Two openings in the forearm of a robot give access to the cables inside, and each needs a lid that keeps out spray and dust. The lid lies on a 3 mm foam gasket, to be squeezed to 2 mm, on a flat raised pad. Three M6 threads hold it: one at the datum, and two 156 mm along the arm, 13 mm to either side of the centre line. The opening runs from 10 to 145 mm along that line and is up to 66 mm wide. The pad runs from −16.9 to 165.9 mm, with a narrow round nose at the single screw and a width of 94 mm at most. Fitters open the lid only for service. At two per robot, 3,000 are needed a year.

A flat lid is enough, since pad and gasket do the fitting. It follows the pad's outline 0.9 inside the flat, 181 long and 92 wide, so no edge stands out to catch a hose. Beside the opening that leaves about 13 mm of foam on each side.

Only three screws hold it, with 156 mm between the ends, and the foam pushes back all along the edge. Sheet of 3 mm in DC01 stays flat enough over that span without folds or ribs. The holes are 6.6, for M6 with some play.

A laser cuts outline and holes in one go and needs no tool of its own. The lid is small enough to tumble, which breaks its edges for hands and for the paint. Powder coat then protects the steel.

The model, in CadQuery:

```python
"""Tube hatch. x runs along the arm, and the single screw, the brief's datum, is at x = 314; z = 0 lies on the gasket."""

import math
import cadquery as cq

CLEAR = {3: 3.4, 4: 4.5, 5: 5.5, 6: 6.6, 8: 9, 10: 11, 12: 13.5, 16: 17.5, 20: 22, 24: 30}


def polar(r, angle, centre=(0, 0)):
    return (centre[0] + r * math.cos(math.radians(angle)), centre[1] + r * math.sin(math.radians(angle)))


def belt(discs):
    """The outline that runs anticlockwise round discs (u, v, r)."""
    out = [math.degrees(math.atan2(b[1] - a[1], b[0] - a[0]) - math.acos((a[2] - b[2]) / math.dist(a[:2], b[:2])))
           for a, b in zip(discs, discs[1:] + discs[:1])]
    u, v, r = discs[-1]
    outline = cq.Workplane("XY").moveTo(*polar(r, out[-1], (u, v)))
    for k, (u, v, r) in enumerate(discs):
        sweep = (out[k] - out[k - 1]) % 360
        outline = (
            outline.lineTo(*polar(r, out[k - 1], (u, v)))
            .threePointArc(polar(r, out[k - 1] + sweep / 2, (u, v)), polar(r, out[k], (u, v)))
        )
    return outline.close()


HATCH = [(312, 0, 14), (362, 0, 46), (446, -12, 33), (446, 12, 33), (362, 0, 46)]
HATCH_SCREWS = [(314, 0), (470, 13), (470, -13)]

COVER_SHEET = 3

result = (
    belt(HATCH)
    .extrude(COVER_SHEET)
    .cut(cq.Workplane("XY").pushPoints(HATCH_SCREWS).circle(CLEAR[6] / 2).extrude(COVER_SHEET))
)
```
